Fix a bought four-pin power receptacle to a motor frame's flat top and close the openings beneath. Datum: its centre on the frame, x across, y toward the shaft end. The receptacle's wall is 14.4 by 7.2 mm and rises from 3.2 mm; a foot flange of 16 by 8.8 mm lies between 1.2 and 2 mm, and soldered tails hang below. The frame has a window 13 by 14 mm, centred at x 1.1, y -0.2, and a pocket reaching to x -11.9; the flat ends at x -12.4. An earth screw's 5.7 mm head at x -8.6 stands 0.95 mm proud. Four steel posts at 20 by 12 mm have 3.1 mm shanks and 3.8 mm heads, 0.9 mm high, ending at 3.2 mm; the plug screws into them. Bedded on sealant and potted from inside, it must resist water jets at 200 V. Yearly: 50,000.

Water must not creep along the receptacle, so the base is moulded round it. Its foot flange is buried under 1.2 mm of plastic and can't pull out. The material is flame-retardant PBT-GF30, because live tails lie beneath.

The plate is 26.4 by 18 mm and 3.2 mm thick, level with the posts. It overlaps the window by at least 1.8 mm, but beside the earth pocket only 0.5 mm of flat frame lies under it. The seal there depends on the sealant and potting.

Underneath, a hollow 1.2 mm deep gives the tails room, and a round bay of 6.4 mm clears the earth screw's head by 0.25 mm in height. Potting later fills both. Four 3.2 mm holes have 3.9 mm counterbores, 0.9 mm deep, so the posts' heads hold the plate flush, and the plug's pull goes into steel. The sides have 1° of draft.

CAD program (CadQuery, mm):

```python
"""Power base. Moulded round the power socket."""

import cadquery as cq

CORE_DRAFT = 1
POWER_AT, POWER_BASE, POWER_SHROUD = (-6, 36.4), (26.4, 18, 3.2), (14.4, 7.2, 6)
POWER_POSTS, POWER_PINS, PIN_PITCH, BASE_BEAD = (20, 12), 4, 3.2, (0.8, 0.15)
JACK_HEAD = (3.8, 0.9)
JACK_D = 3.1
JACK_PLAY = 0.1
EARTH_X = -14.6
EARTH_SEAT = (11, 6.6)
SHROUD_R = 1.2
PIN_FLOOR = 2
ANCHOR = 0.8


def rounded(width, depth, radius):
    return cq.Sketch().rect(width, depth).vertices().fillet(radius)


def make_power_socket():
    """JAE JN4, four pins in a row; only its outside is drawn"""
    (width, depth, _), top = POWER_SHROUD, POWER_BASE[2]
    floor = cq.Workplane("XY", origin=(0, 0, top - PIN_FLOOR))
    body = floor.placeSketch(rounded(width, depth, SHROUD_R)).extrude(PIN_FLOOR)
    anchor = floor.placeSketch(
        rounded(width + 2 * ANCHOR, depth + 2 * ANCHOR, SHROUD_R + ANCHOR)
    ).extrude(ANCHOR)
    return body.union(anchor)


def tail_room():
    """The hollow under the power socket, for its tails and the head of the earth screw."""
    room_h = POWER_BASE[2] - PIN_FLOOR
    slot = cq.Workplane("XY").slot2D(POWER_PINS * PIN_PITCH, PIN_PITCH + 1).extrude(room_h)
    earth = (
        cq.Workplane("XY")
        .center(EARTH_X - POWER_AT[0], 0)
        .circle(EARTH_SEAT[1] / 2 - 0.1)
        .extrude(room_h)
    )
    return slot.union(earth)


(width, depth, height), (bead, bead_h) = POWER_BASE, BASE_BEAD
top = cq.Workplane("XY", origin=(0, 0, height))
recess = top.placeSketch(rounded(width - 2 * bead, depth - 2 * bead, 0.5)).extrude(bead_h)

base = (
    cq.Workplane("XY")
    .placeSketch(rounded(width, depth, 0.5))
    .extrude(height + bead_h, taper=CORE_DRAFT)
    .cut(recess)
    .cut(make_power_socket())
    .cut(tail_room())
    .copyWorkplane(top)
    .rarray(*POWER_POSTS, 2, 2)
    .cboreHole(JACK_D + JACK_PLAY, JACK_HEAD[0] + JACK_PLAY, JACK_HEAD[1])
)

result = base
```
